In a makeup palette, each of eight round wells has to keep hold of a refill pan and still let it go when the user lifts it with a pick.

- Pan: flat steel bottom 26 mm across, about 4 g filled.
- Pull on a seated pan: 0.4 to 1.5 N.
- Seat: the flat plastic floor of the well, 26 mm across. It may be recessed by up to 0.9 mm to suit this part, concentric with the well. The pan must still rest on a ring of plastic at least 2 mm wide.
- Nothing may stand above the seat.
- Fitted by hand, with no curing time.
- Exposed to powder and skin oils whenever the pan is out.
- 800,000 a year, eight to a palette.

A pull under 1.5 N over a broad, flat steel bottom suits flexible magnet sheet: ferrite powder in a rubber binder, bought magnetised and with adhesive on one face. It needs no curing, only peeling and pressing down.

At 0.7 mm thick the sheet should pull about 0.22 N/cm². A disc 21 mm across has 3.46 cm², so it holds with about 0.76 N, near the middle of the range and some 19 times the pan's weight. That pull is an estimate to be tested with real pans.

The diameter leaves room for a recess of 21.4 mm and a plastic ring 2.3 mm wide round it. The thickness lets the disc lie flush in a recess within the 0.9 mm allowed.

A plain round outline can go in at any angle, which suits handwork, and a steel-rule die cuts it from strip.

The model, in FreeCAD:

```python
"""Magnet disc."""

import FreeCAD as App
import Part
from FreeCAD import Vector

MAGNET_D = 21  # one self-adhesive disc in each well's floor
MAGNET_T = 0.7

result = Part.makeCylinder(MAGNET_D / 2, MAGNET_T)
Part.show(result)
```
